A climbing robot has two wheel modules, each hung on a pin that lets it roll sideways. One of them must be locked so that the robot stands on three points. This part does the locking.

Datum: the flat top of the module's housing, directly below the middle of the pin. X runs along the pin.

- The tongue above has a flat underside 2.5 mm over the datum, 52 mm in x and 60 mm in y.
- Two lugs stand at x = ±28 mm. The housing top is 80 mm wide in y.
- The housing has two M4 threads, 9 mm deep, at y = ±35 mm.
- A rope pull of 4,000 N acting 45 mm above the pin gives 180 N m of roll, so the tongue presses with about 6 kN near y = ±30 mm.
- Salt water and grit get in.
- 30 are needed a year. It must be removable.

The gap is 2.5 mm, which is a stock sheet thickness, but a plate of 2.5 mm has no clearance, and a sheet 0.1 mm too thick already keeps the pin out. The gap itself varies more: the pin's height over the housing, 18 mm, and the tongue's depth under the pin, 15.5 mm, are each ±0.2 mm by ISO 2768-m, so it comes out at 2.1 to 2.9 mm. So I drew a flat plate of 2 mm sheet, which goes into even the smallest gap without machining. Under it lie 0.1 mm stainless foils of the same outline, up to nine, until less than 0.1 mm of the measured gap is left. The gap is measured with the pin in and the plate out, by equal feeler gauges under both edges of the tongue. I laser-cut the plate from 304 stainless and tumble it to take off the burrs that would hold the tongue up. The foils are etched, which leaves no burrs. Salt water pits stainless in a crevice like this one, which a plate and foils that are only pressed can bear. It also eats the aluminium of housing and tongue where they touch the stainless, so both faces of the plate and of every foil are greased at assembly.

It is 40 mm wide, which leaves 8 mm to each lug, and 80 mm long, as the housing is. The tongue presses near its edges at 30 mm. If 6 kN bears on a strip of 40 × 5 mm, that is 30 MPa, which is light for the sheet.

Two 4.5 mm holes take M4 button screws at y = ±35. Their 7.6 mm heads begin at 31.2 mm, just outside the tongue, so they need no countersinks. The 0.1 mm that may be left over the packed plate lets the module rock by 0.1 / 30, or 0.2°, each way, which is acceptable. A plain 2.5 mm plate, 0.1 mm thin in a gap of 2.9 mm, would let it rock by 0.5 / 30, or 1°. The corners are rounded to 4 mm.

The model, in CadQuery:

```python
"""Roll shim."""

import cadquery as cq

CLEAR = {3: 3.4, 4: 4.5, 5: 5.5, 6: 6.6, 8: 9, 10: 11}
CHEEK_Y = 40
SHIM_T = 2  # 0.1 mm foils under it fill the rest of the measured gap
SHIM_SCREWS = [(0, -35), (0, 35)]

# locks the roll of one wheel module
shim = (
    cq.Workplane("XY")
    .rect(40, 2 * CHEEK_Y)
    .extrude(SHIM_T)
    .edges("|Z")
    .fillet(4)
    .faces(">Z")
    .workplane(origin=(0, 0, SHIM_T))
    .pushPoints(SHIM_SCREWS)
    .hole(CLEAR[4])
)

result = shim
```
